Please design the plug that closes the front of a freezing cylinder and guides the shaft coming out of it. It sits in sugary drink near 0 °C, and no drink may get past it into the cylinder.

Datum: the cylinder's front face. Behind it is a bore of 24 mm, 20 mm deep, with a 1 mm lead-in that opens to 26 mm. The tube around the bore is 30 mm across and welded to the face. The shaft is 11.94 mm in diameter, turns at 32 rpm and loads the plug with about 10 N sideways. A soft rubber lip, 32 mm across, turns with the shaft and rubs on your front face, which must stand 4 mm in front of the datum.

The plug should push in and pull out without threads. Two per machine, 6,000 a year.

The plug is a bearing and a seal face at once, so I turn it from acetal: it is safe with food, slides well against steel and takes up little water.

The head is 38 mm across and 4 mm thick. It covers the welded tube end and gives the 32 mm lip a margin of 3 mm all round. The spigot is 23.9 mm across and 16 mm long, with a chamfered end.

Two grooves, 20.8 mm in diameter and 2.8 mm wide, take 20 x 2 mm O-rings. In the 24 mm bore they have 1.6 mm of height, a squeeze of 20 %, which both seals the plug and holds it in. The shaft runs in a 12.1 mm hole, 20 mm long. Its 10 N gives only 0.04 MPa there, so no separate bush is needed.

CAD program (OpenSCAD, mm):

```openscad
// Front cap. The shaft's front bearing; two O-rings seal and hold it in the shaft tube.

$fn = 96;

SHAFT_D = 12;
CAP_R = 19;
CAP_T = 4;
CAP_SEAT = 24;
CAP_LONG = 16;
// for O-rings 20 x 2: diameter and width; middles under the head
CAP_GROOVE = [20.8, 2.8];
CAP_RINGS = [5.5, 11];

r = CAP_SEAT / 2 - 0.05;
bore = SHAFT_D / 2 + 0.05;

// z = 0 on the cylinder's front face, the spigot points to -z
module cap() {
    rotate_extrude()
        difference() {
            polygon([
                [bore, CAP_T],
                [CAP_R, CAP_T],
                [CAP_R, 0],
                [r, 0],
                [r, 1 - CAP_LONG],
                [r - 1, -CAP_LONG],
                [bore, -CAP_LONG]
            ]);

            for (z = CAP_RINGS)
                translate([CAP_GROOVE[0] / 2, -z - CAP_GROOVE[1] / 2])
                    square([CAP_R - CAP_GROOVE[0] / 2, CAP_GROOVE[1]]);
        }
}

cap();
```
